Background: the nose of a survey ROV has a flat keel and an underside that rises outward from it at 22°. This cover closes the inner part of the starboard slope. Measure x forward from the vehicle's lift point and v up the slope from the fold at the keel.

Requirements:
- A 6 mm keel panel ends 2 mm inboard of the fold.
- The next seam outboard is at v = 377.5, the aft seam at x = 1500, where the bow's upright face stands.
- Forward, a 6 mm chin panel leans 38° from the vertical. Its outer face crosses the slope at x = 2190 + 0.293 v.
- The frame plate lies 6 mm behind the outer face, with M8 threads at x = 1560 and 2100, v = 60 and 330.
- Water pressure of up to 3.2 kPa at speed; seawater.
- Flush outside, removable from below.
- Two a year.

The area is flat, so a flat sheet does it: 6 mm aluminium 5052-H32, laser-cut and countersunk in a jig. That thickness brings it flush over the frame. Even if the full 3.2 kPa acted on its 0.27 m², the four screws would share 870 N, about 220 N each. It is the sheet's stiffness that decides the material. Pressed inward it rests on the frame plate, but under the same pull outward a strip between screws 540 mm apart bows by 5 x 0.0032 x 540^4 / (384 x 70000 x 18) = 2.8 mm. ASA, at 2000 N/mm², would bow by 98 mm there and not stay flush.

The aluminium panel weighs 4.4 kg, 2.6 kg more than one of ASA, which has to be counted in the vehicle's trim. The alloy stands seawater, and its stainless screws go in with a compound that keeps the two metals apart.

The edges need more thought than the face. Outboard the neighbour lies in line, and aft the bow's face stands upright on the seam; a 2 mm setback is enough for both. At the keel fold the square-cut edge leans 6 x sin 22° = 2.2 mm toward the keel panel at the back, so I start at v = 4.

At the front the chin panel's own thickness takes up 6 / cos 38° = 7.6 mm along x. The front edge therefore follows the crossing line 10 mm behind it, which leaves 2.4 mm free. The result is a four-sided panel 371.5 mm wide, 679 mm long at the keel and 788 mm outboard.

The part in OpenSCAD (millimetres):

```openscad
// Vee panel starboard, aluminium 5052-H32. Y is the brief's v. The outer face lies at z = 0 and looks up here, but down on the vehicle.

$fn = 96;

X_BOW = 1500;
X_CHIN = 2190;
DIHEDRAL = 22; // degrees
CHIN = 38;
KEEL_HALF = 330;
Y_HATCH = 680;
SKIN = 6;
GAP = 2;
THREAD = 8;
CLEAR = 9;
eps = 0.01;

near = 2 * GAP;
far = (Y_HATCH - KEEL_HALF) / cos(DIHEDRAL) - GAP;

function chin_edge(v) = X_CHIN + v * sin(DIHEDRAL) * tan(CHIN) - 5 * GAP;

// Seat for an ISO 10642 screw.
module countersink(thread, clear, depth) {
    sink = 1.12 * thread - clear / 2;
    translate([0, 0, -depth - eps])
        cylinder(d = clear, h = depth + 2 * eps);
    translate([0, 0, -sink])
        cylinder(r1 = clear / 2, r2 = 1.12 * thread + eps, h = sink + eps);
}

difference() {
    translate([0, 0, -SKIN])
        linear_extrude(SKIN)
            polygon([
                [X_BOW + GAP, near],
                [chin_edge(near), near],
                [chin_edge(far), far],
                [X_BOW + GAP, far]
            ]);

    for (x = [1560, 2100], y = [60, 330])
        translate([x, y, 0])
            countersink(THREAD, CLEAR, SKIN);
}
```
